A vibrating steel shaft enters a coil housing, and this seal keeps food dust out of the opening around it. Measured from the housing's flat front face, the seat is 37 mm across and 7.5 mm deep, with a 0.5 mm lead-in. The shaft is 24 mm across and has a groove 22 mm in diameter and 3 mm long, centred on that face at rest. It moves 1.4 mm each way along its axis 60 times a second, and now and then 2.25 mm. The seal must not rub on the shaft or hold it back noticeably. The air is dry, at 5 to 40 °C. We need 600 a year.

A sliding lip would wear at 60 strokes a second, so the seal is fixed at both edges and flexes between them. A flat web would be pulled taut at each end of the stroke. I use a rolling fold instead, 0.8 mm thick and 5.7 mm wide, which mostly bends. It keeps 0.4 mm clear of shaft and seat, and its crest lies 5.85 mm deep, so 1.65 mm remain to the seat's floor.

The outer ring is glued into the seat, and a 39 mm flange stops it at the housing's face. The collar has a 21.2 mm bore and is stretched into the 22 mm groove, so it needs no clip. Chloroprene takes the flexing and the traces of fat in food dust. The part is compression moulded and parted at the flange, which keeps flash off the ring that seals.

CAD program (OpenSCAD, mm):

```openscad
// Diaphragm. A thin fold rolls between a flanged ring that is glued to the housing and a collar that goes with the armature.

$fn = 144;

DIAPHRAGM_D = 39;
DIAPHRAGM_T = 1.5;
DIAPHRAGM_SEAT_D = 37;
DIAPHRAGM_RING_H = 2;
DIAPHRAGM_WEB = 0.8;
// the fold's centre behind the housing's face, and its room to stem and seat
FOLD_Z = 3;
FOLD_ROOM = 0.4;
// the diaphragm's collar is stretched into a groove of the armature
COLLAR_SEAT_D = 22;
COLLAR_L = 3;
COLLAR_GRIP = 0.8;
GLUE_PLAY = 0.1;
RUBBER_EDGE = 0.5;
BOSS_D = 24;

groove = (COLLAR_SEAT_D - COLLAR_GRIP) / 2;
seat = (DIAPHRAGM_SEAT_D - GLUE_PLAY) / 2;
rim = DIAPHRAGM_D / 2;
inner = BOSS_D / 2 + FOLD_ROOM;
outer = DIAPHRAGM_SEAT_D / 2 - FOLD_ROOM;
face = -DIAPHRAGM_T;
collar = COLLAR_L - DIAPHRAGM_T;
fold = [(inner + outer) / 2, FOLD_Z];
fold_r = (outer - inner) / 2;

// Points of an arc around a centre, from angle a to angle b.
function arc(centre, r, a, b) =
    let (steps = ceil($fn * abs(b - a) / 360))
    [for (i = [0 : steps])
        let (t = a + (b - a) * i / steps)
        centre + r * [cos(t), sin(t)]];

module profile() {
    polygon(concat(
        // collar
        [[groove, face]],
        arc([inner + DIAPHRAGM_WEB - RUBBER_EDGE, face + RUBBER_EDGE], RUBBER_EDGE, -90, 0),
        // inside of the fold
        arc(fold, fold_r - DIAPHRAGM_WEB, 180, 0),
        // flanged ring
        arc([outer - DIAPHRAGM_WEB + RUBBER_EDGE, face + RUBBER_EDGE], RUBBER_EDGE, 180, 270),
        arc([rim - DIAPHRAGM_T / 2, face + DIAPHRAGM_T / 2], DIAPHRAGM_T / 2, -90, 0),
        [[rim, 0], [seat, 0], [seat, DIAPHRAGM_RING_H]],
        // outside of the fold
        arc(fold, fold_r, 0, 180),
        [[inner, collar], [groove, collar]]
    ));
}

module diaphragm() {
    rotate_extrude() profile();
}

diaphragm();
```
